- Turning head at the back of a cast epoxy plug, and the earthed end of its insulation.
- Datum: back face of the plug; "in" is into the epoxy, "out" is away from it.
- A 24 mm socket turns the plug here at 40 N m, both ways.
- A live insert ends 46.7 mm in, on the same axis. At least 20 mm of epoxy must stay between, at 26 kV.
- A conductive rubber cap, 26.5 mm bore, pushes over the head and must snap behind it. The cap's bead lies 2 to 6.5 mm out; the cap's hollow is 18 mm deep.
- The cap is pulled off by hand; the insert must stay fast in the epoxy.
- Damp when the cap is off; 10,000 a year.

Hexagon bar already has the flats that the socket needs, and the same flats, buried, stop the insert from turning in the epoxy. So it is sawn from aluminium bar 23.812 mm across flats, turned at both ends and tinned.

It goes 22 mm in, which leaves 24.7 mm of epoxy to the live insert. The buried end is turned round, 23 mm across, with an 8 mm radius, because hexagon corners there would concentrate the field.

A groove from 5 to 9 mm in, 20 mm across at its floor, fills with epoxy and holds the insert against pull. A second groove, from 2 to 8 mm out, takes the cap's bead with 1.5 mm to spare. The 20 mm neck sees 40,000/(π × 20³/16) = 25 MPa in torsion.

The head beyond is 10 mm long and fills the cap's hollow to 18 mm. Its end is chamfered so that the cap slides on.

The part in CadQuery (millimetres):

```python
"""Hex insert."""

import math

import cadquery as cq

HEX_AF, HEX_OUT, HEX_NECK_D = 23.812, 18, 20  # takes a 24 mm socket
HEX_BURIED, HEX_KEY_L, HEX_DOME_D, HEX_DOME_R = 22, 13, 23, 8
KEY_GROOVE, CAP_GROOVE, HEX_CHAMFER = (-9, -5), (2, 8), 2.5  # one keys the epoxy, one takes the cap's bead

dome, corner = HEX_DOME_D / 2, HEX_DOME_D / 2 + HEX_CHAMFER
body = (
    cq.Workplane("XZ")
    .moveTo(0, -HEX_BURIED)
    .lineTo(dome - HEX_DOME_R, -HEX_BURIED)
    .tangentArcPoint((dome, HEX_DOME_R - HEX_BURIED), relative=False)
    .lineTo(dome, -HEX_KEY_L)
    .lineTo(corner, HEX_CHAMFER - HEX_KEY_L)
    .lineTo(corner, HEX_OUT - HEX_CHAMFER)
    .lineTo(dome, HEX_OUT)
    .lineTo(0, HEX_OUT)
    .close()
    .revolve(360, (0, 0), (0, 1))
)
hexagon = cq.Workplane("XY").polygon(6, HEX_AF / math.cos(math.pi / 6)).extrude(HEX_BURIED, both=True)
body = body.intersect(hexagon)
for start, end in (KEY_GROOVE, CAP_GROOVE):
    groove = cq.Workplane("XY").workplane(offset=start).circle(HEX_AF).circle(HEX_NECK_D / 2).extrude(end - start)
    body = body.cut(groove)

result = body
```
